A robot's waist motor stands shaft down above a grease-filled gear chamber, and this pedestal holds it there. Datum: motor axis at the deck's face, z up, in mm.
- Deck: bore Ø104, 9 deep; four M10 threads on a Ø144 circle at 45°. The two on the +y side open into the chamber. Grease must not leak here.
- Motor: face at z 95, 180 square, pilot Ø114.3 × 5, four M12 on a Ø200 circle at 45°. An O-ring in its face, in a groove from Ø116 to Ø123.4, seals on the pedestal. It weighs 34 kg and is 349 tall.
- Its pinion, Ø90, goes down through the pedestal with the motor and takes up to 1.8 kN sideways. Motor peak 61 N m, brake 72 N m.
- The chamber is filled with grease through an M10×1 port here, reachable from −y.
- A cable clip needs an M6 thread at x 108, y −40, level with the motor's face.
- We need 300 a year; the hall is dusty.

The pinion decides the bore: 96 mm leaves 3 mm all round a Ø90 gear, so the motor lifts out with its pinion on. Round it goes a column 124 mm across at the foot, with a wall of 14 mm, under a 22 mm flange for the motor.

The deck screws sit on a smaller circle than the motor's, so the motor covers them. I run them the full height, from counterbores 11 mm deep in the top face, through 29 mm wide ribs on the diagonals. The heads lie below the motor's face, and the ribs stiffen the column where the screws clamp it.

Ductile iron, sand cast, gives column, ribs, flange, clip lug and plug boss in one piece. Only the top, foot, spigot, groove, pilot and holes are machined. The foot has a groove for a 2.5 mm O-ring outside the spigot. Two of the deck's threads open into the grease outside that ring, so the deck screws take thread sealant; without it, grease would climb them to the counterbores and leak out under the motor. The motor's threads go right through the flange, and the fill port enters the column at z 62.

CAD program (CadQuery, mm):

```python
"""Motor pedestal. The origin lies on the motor's axis, 410 below the deck's face: the brief's z 0 is 410 here."""

import math
import cadquery as cq

STOCK = 3  # machining stock on castings
DRAFT = 1.5
LEAD_IN = 0.8
RIM_BREAK, MOUTH_BREAK = 1, 0.4
PLAY, WIDE_PLAY = 0.06, 0.15  # at spigots; at large registers. It comes off the shaft, unless that is bought

MOTOR_FRAME, MOTOR_PILOT, MOTOR_CIRCLE = 180, 114.3, 200
RING_WIDTH, RING_DEPTH = 1.24, 0.78  # of O-ring grooves, in cords
PEDESTAL_Z, WAIST_MOTOR_Z, PEDESTAL_PILOT, PEDESTAL_BORE, PEDESTAL_CIRCLE = 410, 505, 104, 96, 144
PEDESTAL_FLANGE, PEDESTAL_PLUG_Z, PEDESTAL_LUG = 22, 472, (108, -40)
PEDESTAL_SPIGOT = 7
GROOVE_BORE, GROOVE_CORD = 110, 2.5

parting, under, foot = WAIST_MOTOR_Z - RIM_BREAK, WAIST_MOTOR_Z - PEDESTAL_FLANGE, PEDESTAL_Z - STOCK


def level(z):
    return cq.Workplane("XY", origin=(0, 0, z))


# conical body
pedestal = (
    cq.Workplane("XZ")
    .polyline([(0, foot), (62, foot), (63.5, under), (0, under)])
    .close()
    .revolve(360, (0, 0, 0), (0, 1, 0))
)

# ribs round the deck screws
for angle in (-45, 45):
    rib = level(under).slot2D(PEDESTAL_CIRCLE + 29, 29, angle).extrude(foot - under, taper=1)
    pedestal = pedestal.union(rib)

# flange and lug, drafted below the parting and bevelled above it
flange = cq.Sketch().rect(MOTOR_FRAME + 2, MOTOR_FRAME + 2).vertices().fillet(12)
lug = cq.Sketch().rect(52, 36).vertices().fillet(8)
for outline, (x, y) in ((flange, (0, 0)), (lug, (PEDESTAL_LUG[0] - 10, PEDESTAL_LUG[1]))):
    plate = cq.Workplane("XY", origin=(x, y, parting)).placeSketch(outline)
    pedestal = pedestal.union(plate.extrude(under - parting, taper=DRAFT))
    pedestal = pedestal.union(plate.extrude(RIM_BREAK, taper=45))

# boss of the plug
boss = (
    cq.Workplane("XZ", origin=(0, -84, PEDESTAL_PLUG_Z))
    .moveTo(-13, 0)
    .threePointArc((0, -13), (13, 0))
    .lineTo(14, 15)
    .lineTo(-14, 15)
    .close()
    .extrude(-30)
)
pedestal = pedestal.union(boss)

# machined foot with its spigot
pedestal = pedestal.cut(level(foot - 1).circle(100).extrude(STOCK + 1))
spigot = (
    level(PEDESTAL_Z - PEDESTAL_SPIGOT)
    .circle((PEDESTAL_PILOT - WIDE_PLAY) / 2)
    .extrude(PEDESTAL_SPIGOT)
    .faces("<Z")
    .chamfer(LEAD_IN)
)
pedestal = pedestal.union(spigot)
pedestal = pedestal.cut(level(PEDESTAL_Z - 20).circle(PEDESTAL_BORE / 2).extrude(130))

# motor's seat, with its lead-in
seat_r = (MOTOR_PILOT + PLAY) / 2
seat = (
    cq.Workplane("XZ", origin=(0, 0, WAIST_MOTOR_Z))
    .polyline([
        (0, 1), (seat_r + LEAD_IN, 1), (seat_r + LEAD_IN, 0),
        (seat_r, -LEAD_IN), (seat_r, -8), (0, -8),
    ])
    .close()
    .revolve(360, (0, 0, 0), (0, 1, 0))
)
pedestal = pedestal.cut(seat)

# groove of the O-ring
groove = (
    level(PEDESTAL_Z)
    .circle(GROOVE_BORE / 2 + RING_WIDTH * GROOVE_CORD)
    .circle(GROOVE_BORE / 2)
    .extrude(RING_DEPTH * GROOVE_CORD)
)
pedestal = pedestal.cut(groove)

# deck screws M10, motor screws M12, clip M6
deck_xy = PEDESTAL_CIRCLE * math.cos(math.radians(45))
motor_xy = MOTOR_CIRCLE * math.cos(math.radians(45))
pedestal = (
    pedestal
    .copyWorkplane(level(WAIST_MOTOR_Z))
    .rarray(deck_xy, deck_xy, 2, 2)
    .cboreHole(11, 18, 11)
    .copyWorkplane(level(WAIST_MOTOR_Z))
    .rarray(motor_xy, motor_xy, 2, 2)
    .hole(12)
    .copyWorkplane(level(WAIST_MOTOR_Z))
    .pushPoints([PEDESTAL_LUG])
    .cboreHole(5, 6, 14, 17)
)

# countersinks where the motor screws come out on the far side
exits = (
    level(under)
    .rarray(motor_xy, motor_xy, 2, 2)
    .circle(12 / 2 + MOUTH_BREAK)
    .extrude(1, taper=45)
)
pedestal = pedestal.cut(exits)

# plug M10x1
pedestal = (
    pedestal
    .copyWorkplane(cq.Workplane("XZ", origin=(0, -84, PEDESTAL_PLUG_Z)))
    .pushPoints([(0, 0)])
    .cboreHole(9, 10, 12, 40)
)

result = pedestal
```
